Needed: the end housing of an air valve, in which a small bought solenoid switches air onto a piston that pushes the valve's spool. Datum: the middle of the face seated on the valve, whose end is 29 mm wide and 40 mm high; v up, depth outward.

- Piston: runs in a 24 mm bore centred at v = 2; 5 mm thick, stroke 6 mm. Its valve side must breathe.
- Supply air arrives at v = 16.7, sealed by a 3 x 1 O-ring let into the valve's face.
- Solenoid: M12 x 1 thread, 4.8 mm long, with an 8 x 1.5 O-ring ahead of it. Its 7.3 mm plunger reaches 7.8 mm inside the mounting face, shuts the air and lifts 1 mm.
- Hand spindle from the top: 4.6 mm, stepping to 2.5 mm, 17 mm long, with a 2.5 x 1 O-ring below the step; it lifts the plunger when turned and is held by a 2 x 12 spring pin.
- Two M3 x 16 screws at (9.5, 15) and (−9.5, −15), 6 mm into the valve.
- 8 bar; hosed down.
- 5,000 a year.

Crossing airways, a thread and a cylinder in one small piece suit a moulding at this volume. Glass-filled PA6-GF30 is chosen for stiffness: at 8 bar the piston's chamber pushes the housing off the valve with 0.8 × π/4 × 24² = 362 N, shared by two screws.

The cylinder is 11 mm deep, the piston plus its stroke. A 2 x 1 mm slot lets its valve side breathe through the underside, where hose water does not collect.

The housing is 24 mm long, which puts the nozzle's tip at 16.2 mm, where the plunger ends. Supply enters by a 2 mm way and meets a cross way cored from the top, which feeds the 1.2 mm nozzle. A 2 mm ball, staked in, shuts the cross way's mouth. A 1.5 mm way leads from the plunger's chamber to the piston.

The thread is on an unscrewing core, so only the nozzle's pin stands on its axis. One slide forms the cross way and the spindle's bore down to v = 9. Below that the bore runs into the plunger's chamber, where the core stands, and passes 0.05 mm from the chamber's floor, too close to slot the core's nose for a pin. So the bore's last 6.2 mm, to v = 2.8, are drilled 2.6 mm after moulding, and the chips blown out. Pockets from both ends keep most walls at 2 to 3 mm. Between the spindle's bore and the outer end, a block 10 mm wide would be solid for 5.7 mm, and would sink or form voids. So a pocket 3.5 mm deep from the outer end leaves 2.2 mm over the bore, and stays at least 2 mm clear of the spring pin's hole and the thread.

The part in build123d (millimetres):

```python
"""Pilot housing."""

from math import radians, tan
from build123d import *

LEAD_IN = 0.6
PLAY = 0.05
SLIP = 0.1
TIGHT = 0.1
CRUSH = 0.15
BLOCK_W = 29
BLOCK_H = 40
BLOCK_R = 1
PILOT_L = 24
COVER_SCREWS = [(9.5, 15), (-9.5, -15)]
SPOOL_Z = 4
SPOOL_STROKE = 6
FEED_Z = 16.7
BALL_D = 2
PILOT_Z, PILOT_BORE, PILOT_T, PILOT_GRIP, VENT = 2, 24, 5, 10, (2, BLOCK_H, 1)
CROSS_X, CHAMBER_X, NOZZLE_X, OPERATOR_SEAT, OPERATOR_THREAD, PLUNGER_ROOM = 12.8, 14.6, 16.2, 18, 12, 8
PILOT_DEPTH = PILOT_T + SPOOL_STROKE
PILOT_WAYS = {"feed": (Pos(0, FEED_Z) * Rot(180, 0, 0), 2, CROSS_X), "cross": (Pos(0, BLOCK_H / 2, CROSS_X) * Rot(-90, 0, 0), BALL_D - CRUSH, 17),
              "nozzle": (Pos(0, SPOOL_Z, NOZZLE_X), 1.2, NOZZLE_X - CROSS_X),
              "piston": (Pos(3, SPOOL_Z, PILOT_DEPTH) * Rot(180, 0, 0), 1.5, CHAMBER_X - PILOT_DEPTH)}  # place, diameter, depth
LIFT = 1
OVERRIDE_Y = -3
OVERRIDE_FACE = 1.4
OVERRIDE_HEAD = 4
OVERRIDE_SHANK, OVERRIDE_GLAND, OVERRIDE_D, OVERRIDE_L, OVERRIDE_SHOULDER, OVERRIDE_COLLAR = 2.5, 4, 4.6, 17, 7, 5.4
OVERRIDE_X, KEEPER_D, KEEPER_L = NOZZLE_X + LIFT - OVERRIDE_SHANK / 2, 2, 12
OVERRIDE_AT = Pos(OVERRIDE_Y, BLOCK_H / 2, OVERRIDE_X) * Rot(-90, 0, 0)
KEEPER_AT = Pos(OVERRIDE_Y - OVERRIDE_FACE - KEEPER_D / 2, BLOCK_H / 2 - OVERRIDE_HEAD + KEEPER_D / 2, PILOT_L)
DRAFT = 2
UP, DOWN = (Align.CENTER, Align.CENTER, Align.MIN), (Align.CENTER, Align.CENTER, Align.MAX)
CUT = Mode.SUBTRACT


def on(plane, points, lift=0):
    """Places on a face."""
    return [plane.location * Pos(u, v, lift) for u, v in points]


def bore(d, depth):
    Cylinder(d / 2, depth, align=DOWN, mode=CUT)


def boss(d, height, draft=DRAFT, mode=Mode.ADD):
    Cone(d / 2, d / 2 - height * tan(radians(draft)), height, align=UP, mode=mode)


def cored(d, depth, draft=3):
    Cone(d / 2 - depth * tan(radians(draft)), d / 2, depth, align=DOWN, mode=CUT)


def ring(inner, outer, length):
    with BuildPart() as p:
        Cylinder(outer / 2, length, align=UP)
        Hole(inner / 2)
    return p.part


def turned(outline, grooves=()):
    """A round piece along Z from (diameter, z) points, less grooves (root, start, width)."""
    with BuildPart() as p:
        with BuildSketch(Plane.XZ):
            Polygon((0, outline[0][1]), *[(d / 2, z) for d, z in outline], (0, outline[-1][1]), align=None)
            for root, z, width in grooves:
                with Locations((root / 2, z)):
                    Rectangle(root, width, align=Align.MIN, mode=CUT)
        revolve(axis=Axis.Z)
    return p.part


def rounded(points, radius):
    with BuildSketch() as s:
        Polygon(*points, align=None)
        fillet(s.vertices(), radius)
    return s.sketch


def override_outline(play=0, seal=0):
    """With play and room for the seal, its bore."""
    shoulder = OVERRIDE_SHOULDER + seal
    steps = [(OVERRIDE_SHANK, OVERRIDE_L + 2 * play, shoulder), (OVERRIDE_GLAND, shoulder, OVERRIDE_COLLAR + LEAD_IN), (OVERRIDE_D, OVERRIDE_COLLAR, 0)]
    return [(d + play, -z) for d, *depths in steps for z in depths]


OVERRIDE_BORE = override_outline(SLIP, 1.4)


def pilot_moulding():
    with BuildPart() as p:
        with BuildSketch():
            RectangleRounded(BLOCK_W, BLOCK_H, BLOCK_R)
        extrude(amount=PILOT_L, taper=0.6)
        u, v = BLOCK_W / 2 - 2.2, BLOCK_H / 2 - 2.2
        with BuildSketch():  # cored out from both ends
            add(rounded([(u, -v), (u, -6), (7, -10.4), (0, -12.2), (-4.6, -11.5), (-4.6, -v)], 1))
        extrude(amount=PILOT_L - 2.5, taper=0.6, mode=CUT)
        extrude(rounded([(-u, v), (-u, 10.5), (-3.3, v)], 1), PILOT_DEPTH, taper=0.6, mode=CUT)
        with BuildSketch(Plane.XY.offset(PILOT_DEPTH)):
            add(rounded([(0.3 - u, v - 0.3), (0.3 - u, 11.2), (-8, 14.5), (-8, v - 0.3)], 1))
        extrude(amount=PILOT_L - 2.5 - PILOT_DEPTH, taper=0.6, mode=CUT)
        with Locations((4.5, 16.5)):
            boss(2.6, PILOT_DEPTH, 0.6, CUT)
        with Locations((-10.8, -9.6)):
            boss(3.6, PILOT_GRIP, 0.6, CUT)
        with BuildSketch(Plane.XY.offset(PILOT_L)):
            with Locations((0, SPOOL_Z)):
                Circle(11.8)
                RectangleRounded(12, 13.5, 2, align=Align.MAX)
                Circle(8.5, mode=CUT)
            with Locations((OVERRIDE_Y, SPOOL_Z)):
                Rectangle(10, BLOCK_H, align=(Align.CENTER, Align.MIN), mode=CUT)
            with Locations(COVER_SCREWS):
                Circle(4.5, mode=CUT)
        extrude(amount=PILOT_DEPTH + 2.5 - PILOT_L, taper=1, mode=CUT)
        with BuildSketch(Plane.XY.offset(PILOT_L)):  # pocket over the override's bore, clear of its pin and the thread
            add(rounded([(4, 12.6), (4, 17.5), (-2.4, 17.5), (-2.4, 14), (-5.6, 14), (-9.5, 10.8), (-9.5, 7.3), (-3.1, 12.6)], 1))
        extrude(amount=-3.5, taper=1, mode=CUT)
        with Locations((0, PILOT_Z)):  # cylinder, and its vent in the free underside
            boss(PILOT_BORE + PLAY, PILOT_DEPTH, 0.55, CUT)
            Box(*VENT, align=(Align.CENTER, Align.MAX, Align.MIN), mode=CUT)
        with Locations((0, SPOOL_Z, PILOT_L)):  # thread for the operator
            bore(OPERATOR_THREAD, PILOT_L - OPERATOR_SEAT)
        with Locations((0, SPOOL_Z, OPERATOR_SEAT)):
            cored(PLUNGER_ROOM, OPERATOR_SEAT - CHAMBER_X, 1)
        with Locations((0, SPOOL_Z, CHAMBER_X)):  # the nozzle that the plunger shuts
            boss(3.4, NOZZLE_X - CHAMBER_X, 20)
        with Locations(COVER_SCREWS):
            boss(3.6, PILOT_GRIP, 0.6, CUT)
        with Locations(on(Plane.XY, COVER_SCREWS, PILOT_L)):
            cored(6.3, PILOT_L - PILOT_GRIP, 0.6)
        for place, d, depth in PILOT_WAYS.values():
            with Locations(place):
                cored(d, depth, 0.55)
        with Locations(OVERRIDE_AT):
            add(turned(OVERRIDE_BORE), mode=CUT)
        with Locations(KEEPER_AT):  # for the pin that keeps the override in, and stops it
            bore(KEEPER_D - TIGHT, KEEPER_L)
    return p.part


with BuildPart() as p:
    add(pilot_moulding())
    with Locations(PILOT_WAYS["cross"][0]):  # the mouth is hot-staked over the ball
        with Locations((0, 0, -0.55)):
            add(ring(0.7 * BALL_D, BALL_D + 1, 0.3))
        bore(BALL_D + 1, 0.25)

result = p.part
```
